Where a seabed hood rests on the painted tubes of a customer's frame, something must carry it without cutting the paint. This part does so in a steel saddle of 207 mm inside radius, whose 5 mm wall has three M5 threads: at the top and 60° to either side. The tube is 323.9 mm in diameter, parallel to the saddle, and may lie 10 mm off sideways when the hood comes down over it. The saddle's sides reach far below the tube. The part carries up to 4.5 kN and should also block gas creeping outward along the top of the saddle. It stays in seawater for 20 years. The yearly need is 48.

HDPE is softer than paint, does not corrode and takes up almost no water. I rout the part from slab as a U, 30 mm thick and 60 mm wide. Its 177 mm inside radius leaves 15 mm a side round the tube, which covers the 10 mm error.

The hood rests on the crown of the U, or up to 42° beside it on a tube that lies 10 mm off. The liner fills the top 30 mm of the saddle and so holds back gas that creeps along there. It is no seal: a layer deeper than 30 mm passes beside the strip that touches the tube. At the crown, the top screw's countersink opens to 21 mm and leaves 39 mm of the liner's 60 mm to bear. Even on a strip only 20 mm wide, 4,500/(39 × 20) gives 5.8 MPa; HDPE yields at about 25 MPa.

The legs reach 140 mm below the axis. Over their last 60 mm they open by 22 mm, so the tube is gathered from 37 mm aside. Three countersunk M5 × 30 screws lie 5 mm under the bearing face, where wear does not bring them onto the paint. Of the screw's 30 mm, 25 mm lie in the liner and 5 mm in the saddle's thread.

The model, in FreeCAD:

```python
"""Saddle liner."""

import FreeCAD as App
import Part
from FreeCAD import Vector
from math import cos, radians, sin


def sind(angle):
    return sin(radians(angle))


def cosd(angle):
    return cos(radians(angle))


PLATE = 5  # shell plate
SADDLE_R = 212
LINER_T = 30
LINER_W = 60
LINER_LEG = 140
LINER_SINK = 5
LINER_SCREWS, LINER_THREAD = (-60, 0, 60), 5


def polar(r, angle, z=0):
    return Vector(r * cosd(angle), r * sind(angle), z)


CLEAR = {3: 3.4, 4: 4.5, 5: 5.5, 6: 6.6, 8: 9}
SUNK_HEAD = 2.24  # ISO 10642 head, in diameters

outer = SADDLE_R - PLATE
inner = outer - LINER_T
sink = SUNK_HEAD * LINER_THREAD / 2 + 2 * LINER_SINK

edges = []
for r in (inner, outer):
    edges.append(Part.Arc(Vector(r, 0, 0), Vector(0, r, 0), Vector(-r, 0, 0)).toShape())
for side in (-1, 1):  # legs, with a lead-in for the tube
    leg = Part.makePolygon([Vector(side * x, y, 0) for x, y in ((inner, 0), (inner, 60 - LINER_LEG), (outer - 8, -LINER_LEG), (outer, -LINER_LEG), (outer, 0))])
    edges.extend(leg.Edges)
profile = Part.Wire(Part.sortEdges(edges)[0])
liner = Part.Face(profile).extrude(Vector(0, 0, LINER_W))

for angle in LINER_SCREWS:
    seat = polar(inner + LINER_SINK, 90 + angle, LINER_W / 2)
    axis = polar(1, 90 + angle)
    liner = liner.cut(Part.makeCylinder(CLEAR[LINER_THREAD] / 2, LINER_T, seat, axis))
    liner = liner.cut(Part.makeCone(sink, 0, sink, seat - axis * (2 * LINER_SINK), axis))

result = liner.removeSplitter()
Part.show(result)
```
